In a pool cleaner driven by its own water jet, this part catches the water that a pump throws upward and turns it level toward the outlet. Take the machine's centre and the top of the deck as zero, with Y toward the outlet (mm): the pump's 50 mm bore opens in the deck at (13, 49), and the outlet, 33 wide and 35 high from the deck, is centred on x 0 in a wall whose inner face stands at y 91 and leans inward by 0.6° as it rises. The deck has 2.3 mm screw holes at (40, 30) and (−24, 80), and a cover leaves 44 mm of height. About 2.1 L/s passes, with some 4 N of thrust; 100,000 a year, in chlorinated water but out of the sun.

The pump stands 13 mm to one side of the outlet, so a plain box would leave dead corners. The wall instead follows the 50 mm bore and leaves it along two tangents, which run to the outlet's width at y 78. From there the duct is straight. At the mouth 2.1 L/s through 33 × 35 mm gives 1.8 m/s.

It is moulded in ABS, which is enough out of the sun, with 2 mm walls and a roof 35 mm above the deck, level with the outlet's top. The mouth is cut to the same 0.6° lean as the wall, so it lies against it with a small gap all the way up and needs no seal. Two ears, 2.5 mm thick, take the screws. The underside is open, so one core forms the whole duct and shuts off at the mouth.

CAD program (build123d, mm):

```python
"""Hood. Z counts from the pool's floor, so the top of the deck, the brief's zero, lies at z = 151."""

import functools
from math import asin, atan2, cos, degrees, hypot, radians, sin, tan
from build123d import *

WALL = 2.5
THIN_WALL = 2
DRAFT = 1
LEAST_DRAFT = 0.6
SMALL_CLEAR = 3.3
DECK_Z = 151
COVER_HALF = 93
OUTLET_W, OUTLET_H = 33, 35
PUMP = (13, 49)
SHROUD_D = 50
HOOD_THROAT_Y, HOOD_SCREWS = 78, ((40, 30), (-24, 80))


def slope(angle):
    return tan(radians(angle))


def polar(r, angle):
    return r * cos(radians(angle)), r * sin(radians(angle))


def drafted(outline, tip, root, draft=DRAFT):
    """The solid between outline(0) at height tip and the same, grown by the draft, at height root."""
    ends = sorted([(tip, 0), (root, abs(root - tip) * slope(draft))])
    return Solid.make_loft([outline(grow).face().outer_wire().moved(Pos(0, 0, z)) for z, grow in ends], ruled=True)


HOOD_MOUTH = Plane((0, COVER_HALF - WALL + 0.3, DECK_Z), z_dir=(0, 1, slope(LEAST_DRAFT)))  # lies against the cover's end wall


def hood_outline(grow):
    """A scroll round the shroud that narrows to the outlet."""
    r, half = SHROUD_D / 2 + grow, OUTLET_W / 2 + grow
    tangents = []
    for side, corner in ((1, (half, HOOD_THROAT_Y + grow / 2)), (-1, (-half, HOOD_THROAT_Y))):
        dx, dy = corner[0] - PUMP[0], corner[1] - PUMP[1]
        x, y = polar(r, degrees(atan2(dy, dx)) - side * (90 - degrees(asin(r / hypot(dx, dy)))))
        tangents.append(((PUMP[0] + x, PUMP[1] + y), corner))
    (right, a), (left, b) = tangents
    with BuildSketch() as outline:
        with BuildLine():
            ThreePointArc(left, (PUMP[0], PUMP[1] - r), right)
            Polyline(right, a, (half, COVER_HALF + 5), (-half, COVER_HALF + 5), b, left)
        make_face()
    return outline.sketch


@functools.cache
def make_hood():
    roof = DECK_Z + OUTLET_H
    with BuildPart() as hood:
        add(drafted(lambda grow: hood_outline(THIN_WALL + grow), roof + THIN_WALL, DECK_Z, LEAST_DRAFT))
        with BuildSketch(Plane.XY.offset(DECK_Z)):
            for x, y in HOOD_SCREWS:
                root = (PUMP[0], PUMP[1]) if y < HOOD_THROAT_Y else (0, y)
                SlotCenterPoint(((x + root[0]) / 2, (y + root[1]) / 2), (x, y), 8)
            with Locations(*HOOD_SCREWS):
                Circle(SMALL_CLEAR / 2, mode=Mode.SUBTRACT)
        extrude(amount=WALL)
        add(drafted(hood_outline, roof, DECK_Z, LEAST_DRAFT), mode=Mode.SUBTRACT)
        split(bisect_by=HOOD_MOUTH, keep=Keep.BOTTOM)
    return hood.part


result = make_hood()
```
